This is the cover of a round pool robot, and the owner must see the dirt through it. Heights are from the pool floor, radii from the central axis. The tray's rim meets it at 58 mm, radius 165, with a tongue inside it 2.3 mm high and 161.8 in radius, broken for 34 mm at each latch. Two 5 mm holes in the tray, 156 mm out toward the side wheels and 15 mm anticlockwise of that line, take pegs that keep the cover from going on a quarter turn wrong. Four latches at 45 degrees to travel hook over a ridge at 61.8, radius 157.4 to 161, and are 26 mm wide. The filter's frame, top at 66.5, must be held down round its border, which has four lobes of radius 154.5: it swings in round the four wheels' upright axes, at radius 133, keeping 26.5 mm from them, and is cut back to 145.5 at the latches. A 1.55 kg pump unit hangs by four ears at 98, radius 84, also at 45 degrees, with 3.5 mm screws. The head's bearing ring sits at 115 on four 2.9 mm screws, radius 58, with a spigot 103.5 mm across and 2.5 deep. Two stops beside the head, at radius 89 toward the side wheels, must reach 129.8 and take 0.8 N sideways. Lifting puts 70 N on the ring, 63.8 mm off-centre. Sun, chlorine; 50,000 a year.

The owner has to see through it and the lift goes through it, so I choose clear polycarbonate, UV-stabilised against the sun, injection moulded in a polished mould. It is a spherical cap of 241 mm radius with a 4 mm wall.

The worst ring screw pulls 70/4 + 70 x 63.8 / (2 x 58) = 56 N, which a 7 mm boss takes easily. The pump unit hangs on four 8.4 mm bosses, braced by webs. Inside, a 2 mm fence follows the lobed border of the filter's frame, 5 mm in from its edge, and bears on it.

Four recesses in the edge hold the latches' ridges, with finger room behind. The rim is stepped to go over the tray's tongue with 0.3 mm of play. 

The two stops are 8 x 10 mm posts, cored from below to walls of about 2 mm, to avoid sink marks. All of this draws along the axis, without slides. For that the posts' round feet are about 15 mm across in the wall and narrow both ways, by 2 degrees upward outside the dome and by 1 degree downward inside it. A single taper of 2 degrees right through would widen downward inside, an undercut of about 0.2 mm over some 5 mm on the side toward the axis.

CAD program (CadQuery, mm):

```python
"""Dome."""

import math

import cadquery as cq

DRAFT = 0.7
WALL = 3.4
BODY_R = 165
SEAM_Z = 58
DECK_Z = SEAM_Z - WALL
LOBE_R, LOBE_CORNER, SCALLOP_R = 154.5, 24, 26.5
NOTCH_AT, NOTCH_W = 145.5, 37
WHEEL_AT = 133
QUARTERS = (0, 90, 180, 270)
CORNERS = (45, 135, 225, 315)  # latches and the pump unit's ears
RIM = [(162.2, DECK_Z), (162.4, 48), (164.8, 48, 1.5), (BODY_R, SEAM_Z), (161.8, SEAM_Z), (161.5, 60.3), (159.9, 60.3), (159.7, SEAM_Z), (159.7, DECK_Z)]
LOCATORS, LOCATOR_D, LOCATOR_Z = [(156, 15), (-156, -15)], 4.2, 52  # pegs of the dome in holes of the tray: a quarter turn wrong, the dome stands 6 mm high
SCREEN_Z = 63.5
SCREEN_T = 3
SCREEN_TOP = SCREEN_Z + SCREEN_T
DOME_R, DOME_CENTRE, DOME_WALL = 241, -112.5, 4
VALLEY_W, VALLEY_DEPTH, PANEL_R, PANEL_CORNER = 7, 1.6, 81, 18
NECK_Z, NECK_R = 115, 52
FENCE_INSET, FENCE_T = 5, 2
RECESS_W, RECESS_END = 28, 141  # leaves 11 mm for a fingertip behind the latch's lip
RECESS = [(170, 57), (161.8, 57), (161.7, 61.1), (161, 61.8), (157.4, 61.8), (155.5, 59.9), (148.5, 59.9), (148.3, 67.4), (139, 76.7), (139, 100), (170, 100)]
RECESS_BACK = [(170, SEAM_Z), (146.3, SEAM_Z), (146.1, 66.8), (136.2, 76.7), (136.2, 100), (170, 100)]
HANGER_AT, HANGER_D, GUSSET_W = 84, 8.4, 34
STOP_AT, STOP_SIZE, STOP_Z = (89, 1.6), (8, 10), 129.8  # the first of the two stops; the side wheels lie along x, and travel is along y
STOP_FOOT_D = 15
RING_SCREW_AT = 58
LID_TOP = 98
MEDIUM = (2.9, 2.3, 3.2, 7)
LARGE = (3.5, 2.8, 3.9, 8)


def lean(length, draft=DRAFT):
    """How far a drafted wall moves in over its length."""
    return abs(length) * math.tan(math.radians(draft))


def polar(r, angle, centre=(0, 0)):
    """The point at r and angle (in radians) from a centre."""
    return (centre[0] + r * math.cos(angle), centre[1] + r * math.sin(angle))


def turn(point, angle):
    """A point turned about the origin, in degrees."""
    c, s = math.cos(math.radians(angle)), math.sin(math.radians(angle))
    return (point[0] * c - point[1] * s, point[0] * s + point[1] * c)


def around(part, angles):
    """Copies of a part, turned about z."""
    first, *rest = [part.rotate((0, 0, 0), (0, 0, 1), a) for a in angles]
    for copy in rest:
        first = first.union(copy)
    return first


def turned(profile):
    """A profile of (radius, z) revolved about z."""
    return cq.Workplane("XZ").polyline(profile).close().revolve(360, (0, 0, 0), (0, 1, 0))


def peg(d, z0, z1, draft=DRAFT, at=(0, 0)):
    """A round boss or cored hole, d across at z0, that narrows toward z1."""
    (low, r_low), (high, r_high) = sorted([(z0, d / 2), (z1, d / 2 - lean(z1 - z0, draft))])
    return cq.Workplane(obj=cq.Solid.makeCone(r_low, r_high, high - low, cq.Vector(at[0], at[1], low)))


def pilot(size, z0, z1, at):
    """A cored blind hole for a thread-forming screw, which enters at z0."""
    return peg(size[1] + lean(z1 - z0, 0.6), z0, z1, draft=0.6, at=at)


def drafted(shape, z0, z1, inset=0, draft=DRAFT):
    """The outline shape(inset) at z0, carried to z1 with draft."""
    start = shape(inset).translate((0, 0, z0)).val()
    end = shape(inset + lean(z1 - z0, draft)).translate((0, 0, z1)).val()
    return cq.Workplane(obj=cq.Solid.makeLoft([start, end], True))


def oblong(length, width, corner):
    """A rounded rectangle as an outline for drafted()."""
    def shape(inset):
        return cq.Workplane().rect(length - 2 * corner, width - 2 * corner).offset2D(corner - inset)
    return shape


def lobes(inset):
    """The four-lobed outline, with scallops at the wheels."""
    r, corner, scallop = LOBE_R - inset, LOBE_CORNER - inset, SCALLOP_R + inset
    # the corner's centre, from the triangle it makes with the centres of lobe and scallop
    f, s = LOBE_R - LOBE_CORNER, SCALLOP_R + LOBE_CORNER
    a = math.acos((f**2 + WHEEL_AT**2 - s**2) / (2 * f * WHEEL_AT))
    centre = polar(f, a)
    b = math.atan2(-centre[1], WHEEL_AT - centre[0])
    start = polar(corner, b, centre)
    middle = polar(corner, (a + b) / 2, centre)
    arcs = [
        (middle, polar(r, a)),
        (polar(r, math.pi / 4), polar(r, math.pi / 2 - a)),
        (middle[::-1], start[::-1]),
        ((0, WHEEL_AT - scallop), (-start[1], start[0])),
    ]
    sketch = cq.Workplane().moveTo(*start)
    for angle in QUARTERS:
        for through, end in arcs:
            sketch = sketch.threePointArc(turn(through, angle), turn(end, angle))
    return sketch.close()


def lobed(z0, z1, inset, draft=0.6):
    """The four-lobed body, with scallops at the wheels and notches at the latches."""
    end = inset + lean(z1 - z0, draft)
    notch = (
        cq.Workplane(origin=(NOTCH_AT - end + BODY_R / 2, 0, z1))
        .rect(BODY_R, NOTCH_W + 2 * end)
        .extrude(z0 - z1, taper=draft)
    )
    return drafted(lobes, z0, z1, inset, draft).cut(around(notch, CORNERS))


def dome_ball(depth):
    """All that lies deeper than this under the panels' face; its poles are at the sides and its seam underneath."""
    return cq.Workplane(cq.Plane((0, 0, DOME_CENTRE), (0, 0, -1), (0, 1, 0))).sphere(DOME_R - depth)


def panel(inset):
    """One of the four raised panels, in plan."""
    edge, r, corner, far = VALLEY_W / 2 + inset, PANEL_R + inset, PANEL_CORNER - inset, BODY_R + 10
    y = VALLEY_W / 2 + PANEL_CORNER
    x = math.sqrt((PANEL_R + PANEL_CORNER) ** 2 - y**2)
    a = math.atan2(y, x)
    middle = polar(corner, math.radians(225) + a / 2, (x, y))
    end = polar(r, a)
    return (
        cq.Workplane()
        .moveTo(x, edge)
        .lineTo(far, edge)
        .lineTo(far, far)
        .lineTo(edge, far)
        .lineTo(edge, x)
        .threePointArc(middle[::-1], end[::-1])
        .threePointArc(polar(r, math.pi / 4), end)
        .threePointArc(middle, (x, edge))
        .close()
    )


def arch(inset):
    """A latch's recess, in plan."""
    return (
        cq.Workplane()
        .center(BODY_R + 10, 0)
        .slot2D(2 * (BODY_R + 10 - RECESS_END - inset), RECESS_W - 2 * inset)
    )


def dome_body(wall):
    """The dome, outside (wall 0) or inside: valleys run between the panels and round the neck."""
    r, foot = BODY_R - wall * 0.95, SEAM_Z - wall
    return (
        around(drafted(panel, SEAM_Z - 5, NECK_Z + 5, inset=wall * 0.7 - 0.5, draft=1), QUARTERS)
        .intersect(dome_ball(wall))
        .union(dome_ball(wall + VALLEY_DEPTH))
        .intersect(turned([(0, foot), (r, foot), (r - lean(NECK_Z - foot, 1.5), NECK_Z - wall), (0, NECK_Z - wall)]))
    )


def recess(profile, wall):
    side = cq.Workplane("XZ").polyline(profile).close().extrude(RECESS_W, both=True)
    return drafted(arch, 100, SEAM_Z - 2, inset=-wall - 0.5).intersect(side)


# the fence that bears on the screen; the suction that crosses the mesh lifts the frame against it
inner = lobed(NECK_Z, SCREEN_TOP, FENCE_INSET - 0.5).cut(lobed(SCREEN_TOP - 0.1, NECK_Z + 1, FENCE_INSET + FENCE_T))
# hangers for the pump unit, bosses for the bearing ring, and pegs for the tray's two holes
gusset = [(-GUSSET_W / 2, NECK_Z), (GUSSET_W / 2, NECK_Z), (HANGER_D / 2 + 2, LID_TOP + 1), (-HANGER_D / 2 - 2, LID_TOP + 1)]
web = (
    cq.Workplane(origin=(0, 0, NECK_Z))
    .rect(2.2, 2 * GUSSET_W)
    .extrude(LID_TOP - NECK_Z, taper=DRAFT)
    .intersect(cq.Workplane("YZ").polyline(gusset).close().extrude(3, both=True))
    .translate((HANGER_AT, 0, 0))
)
hanger = peg(HANGER_D, NECK_Z, LID_TOP, at=(HANGER_AT, 0)).union(web)
inner = inner.union(around(hanger, CORNERS))
inner = inner.union(around(peg(MEDIUM[3], NECK_Z, NECK_Z - 10, at=(RING_SCREW_AT, 0)), QUARTERS))
for place in LOCATORS:
    inner = inner.union(peg(LOCATOR_D + 0.4, SCREEN_TOP + 5, LOCATOR_Z + 1.5, at=place))
    inner = inner.union(peg(LOCATOR_D - 0.1, LOCATOR_Z + 1.5, LOCATOR_Z, draft=25, at=place))
# the stops' feet inside the dome, which narrow downward to leave the mould
inner = inner.union(around(peg(STOP_FOOT_D + 0.4, NECK_Z, NECK_Z - 12, draft=1, at=STOP_AT), (0, 180)))
inner = inner.intersect(dome_ball(DOME_WALL / 2 + VALLEY_DEPTH / 2))
inner = inner.cut(cq.Workplane(origin=(0, 0, NECK_Z + 2)).box(2 * BODY_R, 2 * BODY_R, 6))

backing = (
    around(recess(RECESS_BACK, 2.4), CORNERS)
    .intersect(dome_ball(DOME_WALL / 2))
    .intersect(cq.Workplane(origin=(0, 0, SEAM_Z)).circle(BODY_R - 1).extrude(NECK_Z - SEAM_Z))
)

dome = (
    dome_body(0)
    .cut(dome_body(DOME_WALL))
    .cut(peg(2 * RIM[4][0] + 0.6, SEAM_Z, RIM[5][1] + 0.3, draft=5))
    .union(inner)
    .union(backing)
    .cut(around(recess(RECESS, 0), CORNERS))
    .cut(peg(2 * NECK_R, NECK_Z, NECK_Z - 5, draft=2))
    .cut(around(pilot(LARGE, LID_TOP, LID_TOP + 10.5, (HANGER_AT, 0)), CORNERS))
    .cut(around(pilot(MEDIUM, NECK_Z, NECK_Z - 8.2, (RING_SCREW_AT, 0)), QUARTERS))
)
# the two stops beside the head
stop_foot = peg(STOP_FOOT_D, NECK_Z - 10, NECK_Z, draft=2, at=STOP_AT)  # starts within the wall and the inner foot
stop = drafted(oblong(*STOP_SIZE, corner=2), NECK_Z, STOP_Z, draft=1).translate((*STOP_AT, 0))
foot_core = peg(STOP_FOOT_D - 6, NECK_Z - 12, NECK_Z - 3, at=STOP_AT)
stop_core = drafted(oblong(STOP_SIZE[0] - 4.4, STOP_SIZE[1] - 4.4, corner=1), NECK_Z - 3, STOP_Z - 2.5).translate((*STOP_AT, 0))
dome = (
    dome.union(around(stop_foot, (0, 180)))
    .union(around(stop, (0, 180)))
    .cut(around(foot_core, (0, 180)))
    .cut(around(stop_core, (0, 180)))
)

result = dome
```
